Design the insert that takes 7.5 mm balls out of a ball screw's groove and turns them into a return bore, and feeds them back when the screw reverses.

Measure from the screw's axis, at the level where a ball leaves: x = 25 mm, y = 0. The ball moves toward +y and climbs 10.8 degrees toward +z, the nut's end. The 8.1 mm return bore lies at x = 25, y = 23.5 and runs toward -z.

Your pocket has its floor at z = -1.15 mm and is 17.5 mm deep. It is bounded by a 39.5 mm radius, y = -4.5 mm and a radial line at 78 degrees, with 4.5 mm corners and a 0.5 mm fillet around the floor. An 8 mm channel in the floor closes the balls' path from below. M3x16 countersunk screws go in at 34 mm radius, at 10 and 65 degrees, into 7 mm of thread.

The shaft is 49 mm in diameter, and its groove's root 42.4 mm. Balls arrive unloaded, in grease, at about 1.4 m/s. 400 a year.

The insert guides balls but carries no thrust, so acetal is strong enough, and it slides well against steel. At 400 a year it is milled, first from the top and then from below.

The ball channel is 8 mm wide, which gives the ball 0.5 mm of play. It is open toward the floor, so a cutter can reach all of it. It follows the ball's tangent, then turns through 101 degrees on a 6 mm radius into the return bore.

A tongue of 3.5 mm section radius follows the helix into the shaft's groove, about 0.25 mm clear of its flanks, and lifts the balls out. The rest of the inner face stands at 24.8 mm radius, 0.3 mm off the shaft.

The body is 11 mm high. That leaves 2.6 mm above the channel, and the screws reach 5 mm into their thread. The outline has 0.05 mm of play in the pocket.

CAD program (FreeCAD, mm):

```python
"""Deflector."""

import FreeCAD as App
import Part
from FreeCAD import Vector
from math import atan, atan2, cos, degrees, pi, radians, sin, sqrt

PITCH_R = 25
LEAD = 30
LEAD_ANGLE = atan(LEAD / (2 * pi * PITCH_R))
NUT_L = 165.5
RING_L = 10
BODY_END = NUT_L / 2 - RING_L
TURNS, REACH, BEND_R = 4, 23.5, 6
CHANNEL_D = 8
CHANNEL_SIDE = 5.5
ENTRY_ANGLE, ENTRY_DROP = 40, 0.5  # the channel runs on into the track and fades out, so the balls take their load gradually
RETURN_ANGLE = degrees(atan2(REACH, PITCH_R))
PICK_ANGLE = TURNS * 180 - RETURN_ANGLE  # where a ball leaves the helix
PICK_Z = PICK_ANGLE / 360 * LEAD
TANGENT = (REACH - BEND_R * (1 + sin(LEAD_ANGLE))) / cos(LEAD_ANGLE)
BEND_Z = TANGENT * sin(LEAD_ANGLE) - BEND_R * cos(LEAD_ANGLE)
POCKET_R, POCKET_BACK, POCKET_ANGLE, POCKET_DEPTH = 39.5, 4.5, 78, 17.5
POCKET_CORNER, FLOOR_R = 4.5, 0.5
FLOOR = BODY_END - POCKET_DEPTH - PICK_Z
DEFLECTOR_H, DEFLECTOR_R, DEFLECTOR_PLAY = 11, 24.8, 0.05
TONGUE_R, TONGUE_TIP = 3.5, 8
DEFLECTOR_SCREW_R, DEFLECTOR_SCREW_ANGLES = 34, (10, 65)
M3_HEAD = 6.72
M3_CLEAR = 3.4
DEFLECTOR_SCREWS = [
    App.Rotation(Vector(0, 0, 1), a).multVec(Vector(DEFLECTOR_SCREW_R, 0, 0)) for a in DEFLECTOR_SCREW_ANGLES
]
HELIX_WAY = Vector(0, cos(LEAD_ANGLE), sin(LEAD_ANGLE))
ACROSS = App.Placement(
    Vector(PITCH_R, 0, 0), App.Rotation(Vector(1, 0, 0), degrees(LEAD_ANGLE) - 90)
)  # square to the helix; x points outward


def along_helix(angle):
    return App.Placement(Vector(0, 0, angle / 360 * LEAD), App.Rotation(Vector(0, 0, 1), angle))


def swept(section, angle=360):
    """A section carried along the ball thread's helix."""
    helix = Part.makeHelix(LEAD, angle / 360 * LEAD, PITCH_R)
    return Part.Wire(helix.Edges).makePipeShell([section], True, True)


def rib(radius, angle):
    section = Part.Wire([Part.makeCircle(radius)])
    return swept(section.transformed(ACROSS.toMatrix()), angle)


def tangent_arc(start, way, end):
    """The arc that leaves start along the unit vector way and runs to end."""
    chord = end - start
    length = chord.Length
    middle = start + (way * length + chord) * (length / 2 / (length + way.dot(chord)))
    return Part.Arc(start, middle, end).toShape()


def return_path():
    """The ball's way from the pick-up point to the return bore."""
    start = Vector(PITCH_R, 0, 0)
    bend = start + HELIX_WAY * TANGENT
    return Part.Wire([
        Part.makeLine(start, bend),
        tangent_arc(bend, HELIX_WAY, Vector(PITCH_R, REACH, BEND_Z)),
    ])


def entry_path():
    """The channel's way from the pick-up point back into the loaded track."""
    end = along_helix(-ENTRY_ANGLE).multVec(Vector(PITCH_R - ENTRY_DROP, 0, 0))
    return Part.Wire([tangent_arc(Vector(PITCH_R, 0, 0), HELIX_WAY * -1, end)])


def pocket_outline(play=0):
    radius, corner, back = POCKET_R - play, POCKET_CORNER - play, POCKET_BACK - play
    a = radians(POCKET_ANGLE)

    def rounded(along, out, distance):
        """Where a corner's fillet meets the straight side and the round one."""
        offset = distance - corner
        centre = out * offset + along * sqrt((radius - corner) ** 2 - offset ** 2)
        return centre + out * corner, centre * (radius / (radius - corner))

    back_way, side_way = Vector(1, 0, 0), Vector(cos(a), sin(a), 0)
    back_end, arc_start = rounded(back_way, Vector(0, -1, 0), back)
    side_end, arc_end = rounded(side_way, Vector(-sin(a), cos(a), 0), -play)
    apex = Vector((play - back * cos(a)) / sin(a), -back, 0)
    arc_middle = Vector(radius * cos(a / 2), radius * sin(a / 2), 0)
    return Part.Face(Part.Wire([
        Part.makeLine(apex, back_end),
        tangent_arc(back_end, back_way, arc_start),
        Part.Arc(arc_start, arc_middle, arc_end).toShape(),
        tangent_arc(side_end, side_way, arc_end),
        Part.makeLine(side_end, apex),
    ]))


outline = pocket_outline(DEFLECTOR_PLAY).translated(Vector(0, 0, FLOOR))
blank = outline.extrude(Vector(0, 0, DEFLECTOR_H))
blank = blank.makeChamfer(FLOOR_R, [e for e in blank.Edges if e.CenterOfMass.z < FLOOR + 0.01])

# reaches into the shaft's groove and lifts the balls out
tongue = rib(TONGUE_R, 90)
tongue = tongue.common(
    Part.makeBox(2 * POCKET_R, POCKET_R, 4 * DEFLECTOR_H, Vector(-POCKET_R, TONGUE_TIP, -2 * DEFLECTOR_H))
)
tongue = tongue.common(blank)

deflector = blank.cut(Part.makeCylinder(DEFLECTOR_R, 2 * DEFLECTOR_H, Vector(0, 0, -DEFLECTOR_H)))
deflector = deflector.fuse(tongue).removeSplitter()

# open toward the pocket's floor
r = CHANNEL_D / 2
channel = Part.Wire(
    [Part.Arc(Vector(-r, 0, 0), Vector(0, -r, 0), Vector(r, 0, 0)).toShape()]
    + Part.makePolygon([
        Vector(r, 0, 0),
        Vector(r, CHANNEL_SIDE, 0),
        Vector(-r, CHANNEL_SIDE, 0),
        Vector(-r, 0, 0),
    ]).Edges
).transformed(ACROSS.toMatrix())
deflector = deflector.cut(return_path().makePipeShell([channel], True, False))
deflector = deflector.cut(entry_path().makePipeShell([channel], True, False))

down = Vector(0, 0, -1)
for place in DEFLECTOR_SCREWS:
    top = place + Vector(0, 0, FLOOR + DEFLECTOR_H)
    deflector = deflector.cut(Part.makeCone(M3_HEAD / 2, 0, M3_HEAD / 2, top, down))
    deflector = deflector.cut(Part.makeCylinder(M3_CLEAR / 2, 2 * DEFLECTOR_H, top, down))

result = deflector.removeSplitter()
Part.show(result)
```
